- Frames the display of a benchtop centrifuge and hides the gap between the control panel and the display below it.
- Datum: the outer face of the panel's printed foil, and the display's centre; mm.
- Foil: opening 122 × 93. Panel under it: opening 121 × 92.
- Display: picture 117 × 88, its face 5.7 below the foil's. It must not be pressed.
- Knob: axis 65 below the display's centre, 27 across, on a 6 mm shaft. Its underside is 3.0 above the foil and comes down 0.5 when pushed.
- Only finger contact and wiping; no load.
- Number: 600 a year.

The frame must cover a cut edge, reach down into a hole and pass under a knob, all in thin walls. Injection-moulded ABS does that in one piece.

The plate is 1.2 mm thick. Under the pushed knob there are 2.5 mm, so 1.3 mm stays free. A round notch of 9 mm in the lower edge clears the shaft, and the 27 mm knob hides it.

A collar goes down through both openings, 0.3 mm clear of the panel. It is 4.7 mm deep and ends 1 mm above the display, so the gap is screened but nothing presses on the glass.

The window measures 117.6 × 88.6 mm at the front and narrows by 1° a side for the mould. At the collar's end it is still wider than the picture; only its rounded corners hide 0.3 mm of the picture's corners, measured diagonally.

Glue holds the bezel on the foil, on a land 3 mm wide at the sides and 2.5 mm at the top. The collar joins the plate with a 0.6 mm radius, and the 0.8 mm between collar and foil leaves room for it.

CAD program (CadQuery, mm):

```python
"""Bezel. Covers the window's edge; its collar closes the gap down to the display.

The origin lies on the foil's outer face, 35 below the display's centre; +Z points out of the panel.
"""

import cadquery as cq

BEZEL_CORNER = 0.6
SCREEN, SCREEN_UP, KNOB_UP = (117, 88), 35, -30


def smile(half, top, thickness):
    """The bezel's outline: straight above, on one arc below."""
    arc = cq.Workplane("XY").center(0, 180).circle(209).extrude(thickness)
    return (
        cq.Workplane("XY")
        .center(0, top - 100)
        .rect(2 * half, 200)
        .extrude(thickness)
        .edges("|Z")
        .fillet(4)
        .intersect(arc)
    )


def rounded(width, height, radius):
    return cq.Sketch().rect(width, height).vertices().fillet(radius)


knob = cq.Workplane("XY").center(0, KNOB_UP).circle(4.5).extrude(1.2)

collar = (
    cq.Workplane("XY", origin=(0, SCREEN_UP, 0))
    .placeSketch(rounded(SCREEN[0] + 3.4, SCREEN[1] + 3.4, 3))
    .extrude(-4.7, taper=1)
)

window = (
    cq.Workplane("XY", origin=(0, SCREEN_UP, 1.2))
    .placeSketch(rounded(SCREEN[0] + 0.6, SCREEN[1] + 0.6, 1.6))
    .extrude(-7, taper=1)
)

# the collar's root, on the underside of the plate
root = cq.selectors.BoxSelector(
    (-SCREEN[0] / 2 - 2.5, SCREEN_UP - SCREEN[1] / 2 - 2.5, -0.1),
    (SCREEN[0] / 2 + 2.5, SCREEN_UP + SCREEN[1] / 2 + 2.5, 0.1),
    boundingbox=True,
)

result = (
    smile(64, 84, 1.2)
    .cut(knob)
    .union(collar)
    .edges(root)
    .fillet(BEZEL_CORNER)
    .cut(window)
)
```
